- Toothed belt pulley for the small drives in a robot's forearm and wrist; the same piece serves three shafts.
- Datum: shaft shoulder, mm.
- Shaft: Ø14, 20 long from the shoulder, M5 thread in its end. The key is 5 wide, 16 long and stands 2 proud.
- Shoulder: Ø17. One of the three shafts is a reducer's input; there the shoulder lies 4 below the reducer's face, in a Ø28 recess.
- Belt: HTD 5M, 9 wide, its middle 15 from the shoulder; 25 teeth needed.
- A steel disc, Ø45×1.5, is clamped on the outer end by the M5 screw and keeps the belt on that side.
- Peak torque 4.4 N m, up to 6000 rpm, reversing.
- Dry, enclosed space.
- 1200 a year.

Fast reversals favour a light pulley, and the forces are small. The belt pulls 4.4 / 0.0199 = 221 N. The key presses with 4.4 / 0.007 = 629 N on 2 × 16 mm, or 20 MPa. Aluminium 6061-T6 carries both.

I turn the blank, broach the 5 mm keyway and mill the 25 grooves. The toothed part is Ø38.6 and 11 mm wide, 1 mm more than the belt on each side. Sharp edges where the grooves meet the rim would cut into the roots of the belt's teeth, so I mill both edges of every groove to R0.4.

The inner flange, Ø45 × 1.5, is turned in one with the pulley. The outer side stays open, so the cutter runs out freely and the belt can be slipped on before the disc. A Ø24 hub, 8 mm long, sets the belt's distance from the shoulder.

The whole is 20.5 mm long, 0.5 past the shaft end, so the disc clamps the pulley.

CAD program (CadQuery, mm):

```python
"""Pulley."""

import math
import cadquery as cq

SHAFT, KEY = 14, 5
BELT_PITCH = 5
PITCH_LINE = 0.57
SMALL_TEETH, GROOVE_D, GROOVE_DEEP = 25, 3.4, 2.15
TIP_R = 0.4  # rounds both edges of every groove, to spare the roots of the belt's teeth
PULLEY_R = round(SMALL_TEETH * BELT_PITCH / math.pi / 2 - PITCH_LINE, 2)
PULLEY_TEETH_AT = 9.5
PULLEY_LONG = 20.5
HUB_R, FLANGE_R, FLANGE_AT = 12, 22.5, 8
BREAK = 0.5


def polar(r, degrees, centre=(0, 0)):
    return centre[0] + r * math.cos(math.radians(degrees)), centre[1] + r * math.sin(math.radians(degrees))


def tangents(circles):
    """A taut line led anticlockwise round (u, v, r) circles, a negative r being a hollow: the angles at which it meets and leaves each."""
    leave = [math.degrees(math.atan2(b[1] - a[1], b[0] - a[0]) - math.acos((a[2] - b[2]) / math.dist(a[:2], b[:2]))) for a, b in zip(circles, [*circles[1:], circles[0]])]
    return [(leave[k - 1], leave[k - 1] + ((leave[k] - leave[k - 1]) % 360 if c[2] > 0 else -((leave[k - 1] - leave[k]) % 360))) for k, c in enumerate(circles)]


def slab(circles, w0, w1):
    arcs = [[polar(r, t, (u, v)) for t in (a, (a + b) / 2, b)] for (u, v, r), (a, b) in zip(circles, tangents(circles))]
    outline = cq.Workplane("XY", origin=(0, 0, w0)).moveTo(*arcs[0][0]).threePointArc(*arcs[0][1:])
    for start, middle, end in arcs[1:]:
        outline = outline.lineTo(*start).threePointArc(middle, end)
    return outline.close().extrude(w1 - w0)


def keyway():
    """How far a hub's keyway reaches from the axis (DIN 6885)."""
    return SHAFT / 2 + KEY / 2 - 0.2


def groove(w0, w1):
    rim, r = PULLEY_R, GROOVE_D / 2
    edge = math.degrees(math.asin((r + TIP_R) / (rim - TIP_R)))  # from the middle of a groove to the centres of its rounded edges

    def rounding(a):
        """The rounded edge as a hollow, and a small circle that leads the cut out past the rim."""
        return [(*polar(rim - TIP_R, a), -TIP_R), (*polar(rim + 0.105, a), 0.1)]
    return slab([(rim - GROOVE_DEEP + r, 0, r), *rounding(-edge), *rounding(edge)[::-1]], w0, w1)


# the turned blank, with its square outside edges chamfered
pulley = (
    cq.Workplane("XZ")
    .polyline([
        (SHAFT / 2 + BREAK, 0),
        (HUB_R - BREAK, 0),
        (HUB_R, BREAK),
        (HUB_R, FLANGE_AT),
        (FLANGE_R - BREAK, FLANGE_AT),
        (FLANGE_R, FLANGE_AT + BREAK),
        (FLANGE_R, PULLEY_TEETH_AT - BREAK),
        (FLANGE_R - BREAK, PULLEY_TEETH_AT),
        (PULLEY_R, PULLEY_TEETH_AT),
        (PULLEY_R, PULLEY_LONG - BREAK),
        (PULLEY_R - BREAK, PULLEY_LONG),
        (SHAFT / 2 + BREAK, PULLEY_LONG),
        (SHAFT / 2, PULLEY_LONG - BREAK),
        (SHAFT / 2, BREAK),
    ])
    .close()
    .revolve(360, (0, 0, 0), (0, 1, 0))
)

pulley = pulley.cut(cq.Workplane("XY").box(keyway(), KEY, PULLEY_LONG, centered=(False, True, False)))

tooth_gap = groove(PULLEY_TEETH_AT, PULLEY_LONG + 1)
for k in range(SMALL_TEETH):
    pulley = pulley.cut(tooth_gap.rotate((0, 0, 0), (0, 0, 1), 360 * k / SMALL_TEETH))

result = pulley
```
